The robot's right arm hangs on one bracket between two drives. The upper drive lifts the arm sideways; the lower one twists it. Fifty a year.

Datum: the shoulder's centre, on the fore-and-aft lifting axis.
- Lifting drive: output face 38 mm ahead, looking forward, 52 across. 20 mm pilot, six M4 threads on a 38 mm circle, a 4 mm dowel at its top.
- Twisting drive: output face 54 mm below and 13 outboard, looking up, 46 across. 18 mm pilot, six M3 threads on a 35 mm circle, a 3 mm dowel at its rear.
- Between them turns a cover of 75 mm diameter round the lifting axis, ending 36.5 mm ahead.
- Three 1.8 mm wires run from the centre of one drive to the other's.
- Arm covers need M3 threads 47 below and 36 outboard, at 8 and 20 mm ahead and behind, and one 50 below, 24 outboard, in the front face, 50 ahead.

With 5 kg in the stretched arm, the corner between the two faces takes 45 N·m.

Two faces at right angles, both with pilots and dowels, call for one solid piece: an L milled from a block of 7075, worked on all six sides.

The upright cheek is 12 mm thick and bolts to the front of the lifting drive. The foot is 14 mm thick and sits on the twisting drive. Its top lies 40 mm below the axis, 2.5 mm clear of the turning cover. The inner corner has a 5.5 mm fillet, which still clears the cover's edge by 0.5 mm. Screw heads are sunk into both faces.

The wires lie in a groove 4 mm deep, down the cheek's front and in through the foot. Groove and chamfered front corners leave about 700 mm³ of section modulus just above the foot. With 45 N·m that makes 64 MPa before any notch effect, far below what 7075 yields at.

The cheek widens round the upper drive's screws. The foot's edges are tapped for the arm covers.

The part in FreeCAD (millimetres):

```python
"""Right shoulder fork."""

import math
import FreeCAD as App
import Part
from FreeCAD import Vector

ARM_X = 13  # the arm's line lies outside the roll axis
ROLL_Y = -38  # output face of the shoulder roll drive
FORK_T = 12  # the cheek that the arm hangs on
TWIST_Z = -54

SHOULDER_DRIVE = dict(screw_d=4, grip=6, pcd=38, count=6, pilot_d=20, dowel_d=4)
ELBOW_DRIVE = dict(screw_d=3, grip=3, pcd=35, count=6, pilot_d=18, dowel_d=3)
LEAD_IN = 0.4

UP = App.Rotation()
LEFT = App.Rotation(Vector(1, 1, 1), 120)  # local z along +x
FRONT = App.Rotation(Vector(1, 0, 0), 90)  # local z along -y
BOTH = (1, -1)


def belt_line(a, ra, b, rb):
    """The outline drawn tight round two circles."""
    a, b = Vector(*a), Vector(*b)
    way = (b - a).normalize()
    turn = math.degrees(math.acos((ra - rb) / (b - a).Length))
    left = App.Rotation(Vector(0, 0, 1), turn).multVec(way)
    right = App.Rotation(Vector(0, 0, 1), -turn).multVec(way)
    return Part.Face(Part.Wire([
        Part.Arc(a + left * ra, a - way * ra, a + right * ra).toShape(),
        Part.LineSegment(a + right * ra, b + right * rb).toShape(),
        Part.Arc(b + right * rb, b + way * rb, b + left * rb).toShape(),
        Part.LineSegment(b + left * rb, a + left * ra).toShape(),
    ]))


def profile(*corners):
    """A polygon; a corner (u, v, r) is rounded."""
    points = [Vector(corner[0], corner[1], 0) for corner in corners]
    ends, arcs, edges = [], [], []
    for k, corner in enumerate(corners):
        here = points[k]
        back = (points[k - 1] - here).normalize()
        ahead = (points[(k + 1) % len(points)] - here).normalize()
        radius = corner[2] if len(corner) > 2 else 0
        half = back.getAngle(ahead) / 2
        setback = radius / math.tan(half)
        ends.append((here + back * setback, here + ahead * setback))
        if radius:
            middle = here + (back + ahead).normalize() * (radius * (1 / math.sin(half) - 1))
            arcs.append(Part.Arc(ends[k][0], middle, ends[k][1]).toShape())
        else:
            arcs.append(None)
    for k in range(len(ends)):
        edges.append(Part.LineSegment(ends[k - 1][1], ends[k][0]).toShape())
        if arcs[k]:
            edges.append(arcs[k])
    return Part.Face(Part.Wire(edges))


def extrude(face, height, place):
    return face.extrude(Vector(0, 0, height)).transformed(place.toMatrix())


def rod(d, z0, z1, place):
    return Part.makeCylinder(d / 2, z1 - z0, Vector(0, 0, z0)).transformed(place.toMatrix())


PITCH = {3: 0.5}
CLEARANCE = {3: 3.4, 4: 4.5}
HEAD_D = {3: 5.5, 4: 7}


def tapped_hole(d, length, grip, place):
    """A thread that ends 2 pitches past the screw's tip with the tap drill beyond."""
    p = PITCH[d]
    end = grip - length - 2 * p
    return [rod(d, end, 0, place), rod(d - p, end - 2 * p, 0, place)]


ROLL_OUTPUT = App.Placement(Vector(0, ROLL_Y, 0), FRONT)
CAP_SCREWS = [App.Placement(Vector(ARM_X + 23, s * y, TWIST_Z + 7), LEFT) for s in BOTH for y in (8, 20)]
CAP_FRONT_SCREW = App.Placement(Vector(ARM_X + 11, ROLL_Y - FORK_T, TWIST_Z + 4), FRONT)


def output_seat(drive, place, thickness):
    """What mates a link with a drive's output: pilot bore, dowel hole and sunk screw holes."""
    pilot_r, pitch_r, d = drive["pilot_d"] / 2, drive["pcd"] / 2, drive["screw_d"]
    tools = [
        rod(drive["pilot_d"], 0, thickness, place),
        Part.makeCone(pilot_r + LEAD_IN, pilot_r, LEAD_IN).transformed(place.toMatrix()),
        rod(drive["dowel_d"] + 0.05, 0, 4, place * App.Placement(Vector(0, pitch_r, 0), UP)),
    ]
    for k in range(drive["count"]):
        angle = math.radians(90 + 180 / drive["count"] + 360 * k / drive["count"])
        seat = place * App.Placement(Vector(pitch_r * math.cos(angle), pitch_r * math.sin(angle), 0), UP)
        tools.append(rod(CLEARANCE[d], 0, thickness, seat))
        tools.append(rod(HEAD_D[d] + 0.6, drive["grip"], thickness, seat))
    return tools


def make_left_shoulder_fork():
    outer, top = ROLL_Y - FORK_T, TWIST_Z + 14
    twist = App.Placement(Vector(ARM_X, 0, TWIST_Z), UP)
    side = profile((outer, TWIST_Z), (25, TWIST_Z), (25, top), (ROLL_Y, top, 5.5), (ROLL_Y, 30), (outer, 30))
    front = profile((ARM_X - 23, TWIST_Z), (ARM_X + 23, TWIST_Z), (ARM_X + 23, top + 4, 10),
                    (18, 24.5, 22), (-38, 24.5, 24), (ARM_X - 23, top + 4, 10))
    fork = extrude(side, 80, App.Placement(Vector(-40, 0, 0), LEFT))
    fork = fork.common(extrude(front, 80, App.Placement(Vector(0, 30, 0), FRONT)))

    tools = []
    for s in BOTH:
        corner = profile((ARM_X + s * 14, outer), (ARM_X + s * 34, outer), (ARM_X + s * 34, outer + 12))
        tools.append(extrude(corner, 24, App.Placement(Vector(0, 0, TWIST_Z), UP)))

    # cable way: down the cheek and in through the foot
    floor = App.Placement(Vector(0, outer + 4, 0), FRONT)
    tools.append(extrude(belt_line((0, 0), 3.5, (0, -27), 3.5), 4, floor))
    tools.append(extrude(belt_line((0, -27), 3.5, (ARM_X, TWIST_Z + 7), 5), 4, floor))
    tools.append(rod(8.5, 0, -outer, App.Placement(Vector(ARM_X, 0, TWIST_Z + 7), FRONT)))

    tools += output_seat(SHOULDER_DRIVE, ROLL_OUTPUT, FORK_T)
    tools += output_seat(ELBOW_DRIVE, twist, 14)
    for mouth in CAP_SCREWS + [CAP_FRONT_SCREW]:
        tools += tapped_hole(3, 6, 2, mouth)

    for tool in tools:
        fork = fork.cut(tool)
    return fork.removeSplitter()


part = make_left_shoulder_fork()
result = part.mirror(Vector(0, 0, 0), Vector(1, 0, 0))
Part.show(result)
```
